- Keeps enamelled wire off the iron in one slot of a stator fed from a 600 V DC link.
- The slot, measured from the motor's axis: 9.0 mm wide at 27 mm, 22.5 mm wide at 45.5 mm, straight sides, corners R1, 62 mm long. Its mouth toward the axis is 3 mm wide.
- Wire is laid through the mouth by a needle after this part is in. The wire must have 3 mm of creepage to the iron at each end.
- A flat strip 7.4 mm wide later closes the mouth from inside and must cover this part's edges.
- Winding up to 130 °C; the whole is set in resin.
- 45,000 a year.

Every tenth of a millimetre here is lost to copper, so I use film rather than a moulded trough: PET, 0.25 mm thick, which is good for the 130 °C. It is cut on a steel-rule die and folded hot over a form of the slot's shape, so it lies against the walls and does not spring into the needle's way.

The length is 69 mm. On iron of exactly 62 mm it stands 3.5 mm out at each end, and that cuff is the creepage path. But the iron is made up of whole sheets and can come out 0.25 mm long. A liner of 68 mm would then leave 2.87 mm at each end, and less at one of them if it sits off the middle, so it would miss the 3 mm by 0.13 mm or more. On the longest iron 69 mm gives 3.37 mm at each end, of which 0.37 mm is for cutting and placing.

Toward the axis the two edges fold in under the tooth tips and stop 3.8 mm apart. That is 0.4 mm back from each side of the mouth, so the wire does not catch on them. The closing strip then overlaps each edge by 1.8 mm, and no turn can slip out to bare iron.

The model, in build123d:

```python
"""Slot liner."""

from math import cos, radians, sin
from build123d import *

STACK_L = 66
SHEET = 0.5
END_SHEETS = 4  # the stack is made up to within 0.25 of its length by the number of sheets
IRON_L = STACK_L - 2 * END_SHEETS * SHEET
TEETH = 9
TOOTH_W = 10
SLOT_TOP = 27
SLOT_FLOOR = 45.5
SLOT_R = 1
LINER_T, LINER_OUT, LINER_GAP = 0.25, 3.5, 3.8  # the cuff gives 3 mm of creepage from wire to iron, even on iron 0.25 too long


def slot_half(height):
    """Half the slot's width at that distance from the axis."""
    return (height * sin(radians(180 / TEETH)) - TOOTH_W / 2) / cos(radians(180 / TEETH))


SLOT = [(slot_half(SLOT_TOP), SLOT_TOP), (slot_half(SLOT_FLOOR), SLOT_FLOOR), (-slot_half(SLOT_FLOOR), SLOT_FLOOR), (-slot_half(SLOT_TOP), SLOT_TOP)]


def slot():
    with BuildSketch() as sketch:
        Polygon(*SLOT, align=None)
        fillet(sketch.vertices(), SLOT_R)
    return sketch.sketch


outside = slot()
with BuildPart() as liner:
    with BuildSketch():
        add(outside)
        offset(amount=-LINER_T, mode=Mode.SUBTRACT)
        Rectangle(LINER_GAP, SLOT_TOP + 1, align=(Align.CENTER, Align.MIN), mode=Mode.SUBTRACT)
    extrude(amount=IRON_L + 2 * LINER_OUT)

result = liner.part
```
